- This is the upper deck of a small quadcopter. The battery lies on it, and it closes the body.
- Positions in mm from the craft's centre, x forward, y left.
- It rests on four spacers, 4 across with M2 threads, at (26, ±12.4) and (-46.5, ±9.4).
- Two upright side plates, 2.5 thick with inner faces at y ±7, push up against it. Their tabs, 5.2 long about x 22.9, enter it. From x 31.8 forward the plates rise past it.
- Battery: 85 g, up to 31 wide, with a soft wrapper. It is held by two straps 10 wide and 1.2 thick, and must shift a little for balance. At full thrust it presses with 7.7 N.
- An antenna 2.9 across rises past the deck at (-46.5, 0) and stays in place when the deck comes off.
- Propellers 89 across turn about (±47, ±64), at the deck's height.
- Aerials are near, and cost counts. 300 a year.

The pack needs a flat bed with nothing standing up, so the four M2 screws are countersunk. Phenolic laminate, 2 mm thick, is cheap and does not shield the aerials. It is drilled, countersunk and routed in one set-up.

The worst section is at x -8.7, where strap slots and a slit leave 12.1 mm of width. With 7.7 N midway between spacers 72.5 apart, the bending is 140 N mm and the stress about 17 MPa.

The front strap's slots are 19 long for a 10 mm strap, so it can shift 9 mm with the pack. The rear ones are 11.2. The side plates' tabs get slots of 5.4 x 2.7 with relieved corners, and two notches in the front edge let the plates rise past. A V in the tail clears the antenna by 2.7 mm, so the deck lifts straight off. The plate is 24.6 wide in the middle and widens to 29.8 at the front spacers.

CAD program (FreeCAD, mm):

```python
"""Top plate."""

import math
import FreeCAD as App
import Part
from FreeCAD import Vector

SUNK_D = 3.8
M2_CLEAR = 2.2
TOP_T = 2
SIDE_T = 2.5
RELIEF_R, TAB_L, TAB_PLAY = 0.8, 5.2, 0.1
FRONT_POST, REAR_POST = (26, 12.4), (-46.5, 9.4)
POSTS = [(x, s * y) for x, y in (FRONT_POST, REAR_POST) for s in (1, -1)]
CAGE_W = 14
SIDE_Y = (CAGE_W + SIDE_T) / 2
TOP_TAB_X = 22.9
WINDOW_R = 0.9
CAGE_BACK_X = 31.8
TOP_HALF = [(27.2, 0, 4), (29.2, 4.4, 3), (32.6, 5.2, 0.5), (32.6, SIDE_Y - SIDE_T / 2 - TAB_PLAY, 0), (CAGE_BACK_X - 0.9, SIDE_Y - SIDE_T / 2 - TAB_PLAY, RELIEF_R), (CAGE_BACK_X - 0.9, SIDE_Y + SIDE_T / 2 + TAB_PLAY, RELIEF_R),
            (33, SIDE_Y + SIDE_T / 2 + TAB_PLAY, 0), (33, 11.6, 1), (31, 14.9, 1), (19.4, 14.9, 1.5), (17, 12.3, 1.5), (-12.4, 12.3, 1.5), (-14.4, 14.4, 1.5), (-16.6, 14.4, 1.5), (-19.4, 11.7, 1.5),
            (-48.9, 11.7, 2.3), (-48.9, 8.2, 2), (-40.6, 0, 2)]
TAIL_WINDOW = [(-43.2, 6.7), (-40, 9.3), (-32.7, 7.4), (-32.7, 4), (-36.5, 0.9)]
REAR_STRAP_X = -25.5
FRONT_SLOT, REAR_SLOT = (0, 7.35, 19, 2.7), (REAR_STRAP_X, 5.6, 11.2, 2.6)  # x, y, length, width
TIE_SLOTS_X, TIE_SLOT_Y, TIE_SLOT = (-15, 14.6), 7.6, (2.5, 3.1)
MID_WINDOW = (-14.9, 7.2, 5.9, 2)  # x, length, width, corner radius
SLIT_W = 1.6
SLITS = [[(-8.7, -2.9), (-8.7, 2.6), (-3.2, -2.4)], [(10.4, -3.8), (10.4, 2), (12.7, 2.4)]]


def rounded(corners, radius=0):
    """A face through corners (x, y) or (x, y, radius)."""
    points = [Vector(c[0], c[1], 0) for c in corners]
    bends = []  # start, middle and end of each corner's arc
    for i, p in enumerate(points):
        r = corners[i][2] if len(corners[i]) > 2 else radius
        back = (points[i - 1] - p).normalize()
        ahead = (points[(i + 1) % len(points)] - p).normalize()
        half_angle = back.getAngle(ahead) / 2
        reach = r / math.tan(half_angle)
        middle = p + (back + ahead).normalize() * (r / math.sin(half_angle) - r)
        bends.append((r, p + back * reach, middle, p + ahead * reach))
    edges = []
    for i, (r, start, middle, end) in enumerate(bends):
        edges.append(Part.LineSegment(bends[i - 1][3], start).toShape())
        if r > 0:
            edges.append(Part.Arc(start, middle, end).toShape())
    return Part.Face(Part.Wire(edges))


def both_sides(half):
    """The whole outline from its left half, which starts and ends on the middle line."""
    return half + [(x, -y, r) for x, y, r in half[-2:0:-1]]


def flipped(corners):
    return [(c[0], -c[1], *c[2:]) for c in corners]


def rounded_rectangle(x, y, length, width, radius):
    """A face centred on (x, y)."""
    dx, dy = length / 2, width / 2
    return rounded([(x - dx, y - dy), (x + dx, y - dy), (x + dx, y + dy), (x - dx, y + dy)], radius)


def slit_face(a, b):
    """A round-ended slot whose end arcs are centred on a and b."""
    a, b = Vector(a[0], a[1], 0), Vector(b[0], b[1], 0)
    along = (b - a).normalize() * (SLIT_W / 2)
    side = Vector(-along.y, along.x, 0)
    return Part.Face(Part.Wire([
        Part.LineSegment(a - side, b - side).toShape(),
        Part.Arc(b - side, b + along, b + side).toShape(),
        Part.LineSegment(b + side, a + side).toShape(),
        Part.Arc(a + side, a - along, a - side).toShape(),
    ]))


def tab_slot(length):
    """The slot for a side plate's tab, its corners relieved for the cutter."""
    width, inset = SIDE_T + 2 * TAB_PLAY, RELIEF_R * math.sqrt(2)
    dx, dy = (length - inset + 0.1) / 2, (width - inset + 0.1) / 2
    slot = Part.makeBox(length, width, TOP_T, Vector(-length / 2, -width / 2, 0))
    left = [Part.makeCylinder(RELIEF_R, TOP_T, Vector(-dx, y, 0)) for y in (-dy, dy)]
    right = [c.rotated(Vector(0, 0, 0), Vector(0, 0, 1), 180) for c in left]
    return slot.multiFuse(left + right).removeSplitter()


up = Vector(0, 0, TOP_T)
plate = rounded(both_sides(TOP_HALF)).extrude(up)

openings = [rounded(window, WINDOW_R) for window in (TAIL_WINDOW, flipped(TAIL_WINDOW))]
for x, y, length, width in (FRONT_SLOT, REAR_SLOT):
    for s in (1, -1):
        openings.append(rounded_rectangle(x, s * y, length, width, RELIEF_R))
for x in TIE_SLOTS_X:
    for s in (1, -1):
        openings.append(rounded_rectangle(x, s * TIE_SLOT_Y, *TIE_SLOT, WINDOW_R))
openings.append(rounded_rectangle(MID_WINDOW[0], 0, *MID_WINDOW[1:]))
for slit in SLITS:
    for a, b in zip(slit, slit[1:]):
        openings.append(slit_face(a, b))
for opening in openings:
    plate = plate.cut(opening.extrude(up))

for y in (SIDE_Y, -SIDE_Y):
    plate = plate.cut(tab_slot(TAB_L + 2 * TAB_PLAY).translated(Vector(TOP_TAB_X, y, 0)))

sink_depth = (SUNK_D - M2_CLEAR) / 2  # 90 degree countersink
for x, y in POSTS:
    plate = plate.cut(Part.makeCylinder(M2_CLEAR / 2, TOP_T, Vector(x, y, 0)))
    plate = plate.cut(Part.makeCone(M2_CLEAR / 2, SUNK_D / 2, sink_depth, Vector(x, y, TOP_T - sink_depth)))

result = plate.removeSplitter()
Part.show(result)
```
